- Clamps a camera pod's hub on the end of a hollow tilt shaft. A key carries the torque, so this piece only pulls the joint together.
- Shaft: bore 12, with an M16 × 1 thread in its end, 12 deep.
- Hub: its end face stands 0.5 beyond the shaft's end and is flat from 20 to 34.9 in diameter.
- The camera's lead runs through the joint. Its fitted plug, 11.2 over the corners, must pass, so that a lead can be changed without soldering.
- The camera's side is 20 from the hub's face; it is out of the pod when the joint is worked on.
- Only a flat tool can reach in, from the pod's open end, square to the shaft.
- Sealed, dry interior. 400 a year.

The plug sets the bore. It measures 11.2 mm over its corners, so I keep the shaft's 12 mm right through. A 1.5 mm chamfer at the outer mouth protects the lead.

An M16 thread round a 12 mm hole leaves little metal, only 1.2 mm at the relief groove under the head. That is why the piece is steel. 11SMnPb30 turns quickly, and zinc keeps rust off. The groove's section is about 50 mm², so a 5 kN clamp would give 100 MPa.

The shank is 11 mm long and stops short of the thread's end in the shaft. The head's collar is 30 mm across and bears on the hub's flat face, outside its 20 mm bore.

On the collar stands a hexagon, 24 mm across flats and 4.5 high, for an open spanner from the pod's end. The whole head is 6 mm high, well clear of the camera.

The model, in OpenSCAD:

```openscad
/* Pod screw. Clamps hub, bearing and wheel on the tilt shaft. It goes on over the camera's plug, and an open spanner turns it from the pod's end. */

$fn = 96;
eps = 0.01;

SHAFT_BORE = 12;

// M16 x 1, bored as the shaft is
POD_SCREW_D = 16;
POD_SCREW_L = 11;
POD_SCREW_HEAD = [30, 6];
POD_SCREW_HEXAGON = [24, 4.5];

RELIEF_W = 2;
POD_SCREW_RELIEF = POD_SCREW_D - 1.6;
POD_SCREW_MOUTH = 1.5;

top = POD_SCREW_HEAD[1];
flats_z = top - POD_SCREW_HEXAGON[1];

POD_SCREW_OUTSIDE = [
    [POD_SCREW_D - 1.4, -POD_SCREW_L],
    [POD_SCREW_D, 0.7 - POD_SCREW_L],
    [POD_SCREW_D, -RELIEF_W],
    [POD_SCREW_RELIEF, -RELIEF_W],
    [POD_SCREW_RELIEF, 0],
    [POD_SCREW_HEAD[0], 0],
    [POD_SCREW_HEAD[0], flats_z]
];

// Revolves a profile of [diameter, z] about z.
module turned(profile) {
    rotate_extrude()
        polygon([for (p = profile) [p[0] / 2, p[1]]]);
}

// The lead-in chamfer of a bore, open upwards from z = 0.
module mouth(d, size) {
    translate([0, 0, -2 * size])
        cylinder(h = 2 * size + eps, r1 = d / 2 - size, r2 = d / 2 + size + eps);
}

module pod_screw_flats() {
    circle(r = POD_SCREW_HEXAGON[0] / 2 / cos(30), $fn = 6);
}

module pod_screw() {
    difference() {
        union() {
            turned([[0, -POD_SCREW_L], each POD_SCREW_OUTSIDE, [0, flats_z]]);
            translate([0, 0, flats_z - eps])
                linear_extrude(POD_SCREW_HEXAGON[1] + eps)
                    pod_screw_flats();
        }
        translate([0, 0, -POD_SCREW_L - eps])
            cylinder(h = POD_SCREW_L + top + 2 * eps, d = SHAFT_BORE);
        translate([0, 0, top])
            mouth(SHAFT_BORE, POD_SCREW_MOUTH);
    }
}

pod_screw();
```
